Hands that reach into the open lift well of a wafer machine must not get at the control panel's wiring in front of it, so a wall is needed across the well's front edge. Counting right from the machine's middle, forward from that edge and up from the lower plate, the wall has side walls at ±66 mm, an upper plate at 347 mm, M4 threads in both plates at (-27, 14) and (55, 14), and the lift passing 3.5 mm behind the edge, or 6.5 mm behind it below a height of 332 mm; a motor 42.3 mm square hangs 70 mm down from the upper plate, centred at (-60, 30). It also carries cable saddles on M4 screws at -47.5, -44, 20 and 38 mm across and 165, 267, 110 and 322 mm up, takes a push of 20 N, and is built 60 times a year.

The lift passes only 3.5 mm behind the well's edge, so everything that holds this wall has to lie in front. I make it a channel of 2 mm 5052 sheet, cut by laser and folded, with both 22 mm flanges pointing forward. It is 131 mm wide, which leaves 0.5 mm to each side wall. Only the saddles' nuts and the ends of their M4 x 8 screws stand behind the web, by up to 4.2 mm; they all lie below 332 mm, where the lift is 6.5 mm away.

The upper flange would run into the motor, which starts 8.9 mm in front of the edge. I cut the flange away to the left of -36 mm, 2.9 mm clear of the motor's side. The cut goes 6 mm down, past the bend, and the gap that it leaves in the web is too low for a finger.

A push of 20 N moves the web forward by about 20 × 347³ / (48 × 70,000 × 87) = 2.9 mm, and the motor is 6.9 mm away. The sheet is anodised black, which insulates it, and two of its saddles hold mains cables. A toothed washer under the head of each lower screw therefore cuts through the anodising and earths the wall to the lower plate, whose threads are kept bare.

The part in FreeCAD (millimetres):

```python
"""Well wall."""

import FreeCAD as App
import Part
from FreeCAD import Vector

UP = Vector(0, 0, 1)
REAR = Vector(0, 1, 0)
CLEAR = {2: 2.4, 3: 3.4, 4: 4.5, 5: 5.5, 6: 6.6, 8: 9}
FOOT_H = 10
BASE_T = 10
BASE_TOP = FOOT_H + BASE_T
SUB_TOP = 377
SUB_T = 10
WELL_FRONT = -244
SUB_Z = SUB_TOP - SUB_T
SHEET, FLANGE = 2, 22
PARTITION_X = 66
WELL_WALL_SCREWS, WELL_WALL_NOTCH = [(x, -258) for x in (-27, 55)], (-36, 6)
COVER_GAP = 0.5
MAINS_WAY_Z = 130
POWER_X = -47.5
WALL_SADDLES = {
    "wall right": (38, 342),
    "wall left": (-44, 287),
    "mains wall": (20, MAINS_WAY_Z),
    "mains rise": (POWER_X, 185),
}


def block(half, y0, y1, z0, z1, radius):
    """A block between its faces, with its lower and upper rear edges rounded."""
    box = Part.makeBox(2 * half, y1 - y0, z1 - z0, Vector(-half, y0, z0))
    edges = [e for e in box.Edges
             if abs(e.CenterOfMass.x) < 0.01 and abs(e.CenterOfMass.y - y1) < 0.01]
    return box.makeFillet(radius, edges)


def channel(half, height):
    """A folded wall; it is folded to this height or up to 0.4 under, and the screws draw its flanges home."""
    outer = block(half, -FLANGE, 0, 0, height, 2 * SHEET)
    inner = block(half + 1, -FLANGE - 1, -SHEET, SHEET, height - SHEET, SHEET)
    return outer.cut(inner)


height, half = SUB_Z - BASE_TOP, PARTITION_X - COVER_GAP
wall = channel(half, height)

# clears the shuttle motor
notch_x, notch_z = WELL_WALL_NOTCH[0], height - WELL_WALL_NOTCH[1]
notch = Part.makeBox(notch_x + 2 * half, FLANGE + 2, height, Vector(-2 * half, -FLANGE - 1, notch_z))
corner = [e for e in notch.Edges
          if abs(e.CenterOfMass.x - notch_x) < 0.01 and abs(e.CenterOfMass.z - notch_z) < 0.01]
notch = notch.makeFillet(1, corner)

holes = [Part.makeCylinder(CLEAR[4] / 2, height + 2, Vector(x, y - WELL_FRONT, -1), UP)
         for x, y in WELL_WALL_SCREWS]
holes += [Part.makeCylinder(CLEAR[4] / 2, SHEET + 2, Vector(x, -SHEET - 1, z - BASE_TOP), REAR)
          for x, z in WALL_SADDLES.values()]

result = wall.cut([notch] + holes).removeSplitter()
Part.show(result)
```
